Needed: 3,000 a year of the gear that takes a servo motor's torque, 11.5 N m rated and 34 N m peak at up to 4,725 rpm, into the shoulder reducer of a robot arm. Measured from the motor's mounting face, its 19 mm shaft has a shoulder at 8 mm, a 6 mm wide key from 10 to 35 mm, and ends at 45 mm with an M6 thread in its end; the gear reaches through the reducer's 36 mm bore, which runs from 20 to 83 mm, and drives three greased gears of 54 teeth, module 1.25, pressure angle 20°, profile shift −0.3, which lie from 85 to 95 mm on centres of 43.75 mm.

Centres of 43.75 mm at module 1.25 leave 70 − 54 = 16 teeth. At 20° that is just under the limit for undercut, so the profile shift is +0.3, which also matches the mating gears' −0.3. The teeth run from 84 to 96 mm and overlap the mating faces by 1 mm at each end.

The hub is 32 mm across, which leaves 2 mm all round in the 36 mm bore and 3.7 mm of steel over the keyway. Ahead of it the neck is 17 mm, below the tooth root of 17.6, so the hob runs out freely. At 34 N m the neck sees only about 36 MPa in shear.

A 6.6 mm hole along the axis lets a long M6 screw pull the hub against the shaft's shoulder. The piece is turned, slotted for its key, hobbed and case-hardened for the three meshes it makes each turn; then its seats are ground. The keyway stops at 36 mm, and against a 2.8 mm step of solid steel there the slotting tool would have no room to run out. So the bore has a groove 26 mm across from 36 to 41 mm, turned before the slotting; that clears the keyway's corners, 25.3 mm across, and leaves 3 mm of hub around it.

The part in CadQuery (millimetres):

```python
"""J2 pinion."""

import math
import cadquery as cq

LEAD_IN = 0.5
BACKLASH, PRESSURE_ANGLE = 0.05, 20  # backlash in modules
KEY_WIDTH, KEY_LENGTH, HUB_DEPTH = 6, 25, 2.8  # DIN 6885 A
MODULE, TEETH, SHIFT = 1.25, 16, 0.3
GEAR_START, GEAR_END = 84, 96
START = 8
BORE = 19


def polar(radius, angle):
    return radius * math.cos(math.radians(angle)), radius * math.sin(math.radians(angle))


def tooth_gaps(m, teeth, shift, start, end):
    """What the hob takes from a blank: a ring with involute teeth inside it. A tooth of the gear points along x."""
    alpha = math.radians(PRESSURE_ANGLE)
    pitch = m * teeth / 2
    base, root, tip = pitch * math.cos(alpha), pitch - m * (1.25 - shift), pitch + m * (1.1 + shift)
    middle = (root + tip) / 2

    def half_tooth(r):
        pressure = math.acos(min(base / r, 1))
        thick = (math.pi / 2 + 2 * shift * math.tan(alpha) - BACKLASH) / teeth
        return math.degrees(thick + math.tan(alpha) - alpha - math.tan(pressure) + pressure)

    gaps = (
        cq.Workplane("XY", origin=(0, 0, start))
        .circle(tip + m)
        .moveTo(*polar(root, -half_tooth(root)))
    )
    for k in range(teeth):
        angle = 360 * k / teeth
        gaps = (
            gaps.threePointArc(polar(middle, angle - half_tooth(middle)), polar(tip, angle - half_tooth(tip)))
            .lineTo(*polar(tip, angle + half_tooth(tip)))
            .threePointArc(polar(middle, angle + half_tooth(middle)), polar(root, angle + half_tooth(root)))
            .lineTo(*polar(root, angle + 360 / teeth - half_tooth(root)))
        )
    return gaps.close().extrude(end - start)


# half section (r, z), with a lead-in on each free edge
outside = [
    (32 / 2 - LEAD_IN, START),
    (32 / 2, START + LEAD_IN),
    (32 / 2, 54 - LEAD_IN),
    (32 / 2 - LEAD_IN, 54),
    (17 / 2, 54),
    (17 / 2, GEAR_START),
    (23.25 / 2 - LEAD_IN, GEAR_START),
    (23.25 / 2, GEAR_START + LEAD_IN),
    (23.25 / 2, GEAR_END - LEAD_IN),
    (23.25 / 2 - LEAD_IN, GEAR_END),
]
inside = [
    (BORE / 2 + LEAD_IN, START),
    (BORE / 2, START + LEAD_IN),
    (BORE / 2, 36 - LEAD_IN),
    (BORE / 2 + LEAD_IN, 36),
    (26 / 2, 36),  # the keyway's slotting tool runs out in the groove
    (26 / 2, 41),
    (BORE / 2 + LEAD_IN, 41),
    (BORE / 2, 41 + LEAD_IN),
    (BORE / 2, 48),
    (6.6 / 2, 48),  # a drilled hole
    (6.6 / 2, GEAR_END),
]
blank = cq.Workplane("XZ").polyline(outside + inside[::-1]).close().revolve(360, (0, 0, 0), (0, 1, 0))

# The keyway of the hub, on +x; it ends behind the key.
keyway = (
    cq.Workplane("XY", origin=(0, 0, START))
    .box(BORE / 2 + HUB_DEPTH, KEY_WIDTH, KEY_LENGTH + 3, centered=(False, True, False))
)

result = blank.cut(keyway).cut(tooth_gaps(MODULE, TEETH, SHIFT, GEAR_START, GEAR_END))
```
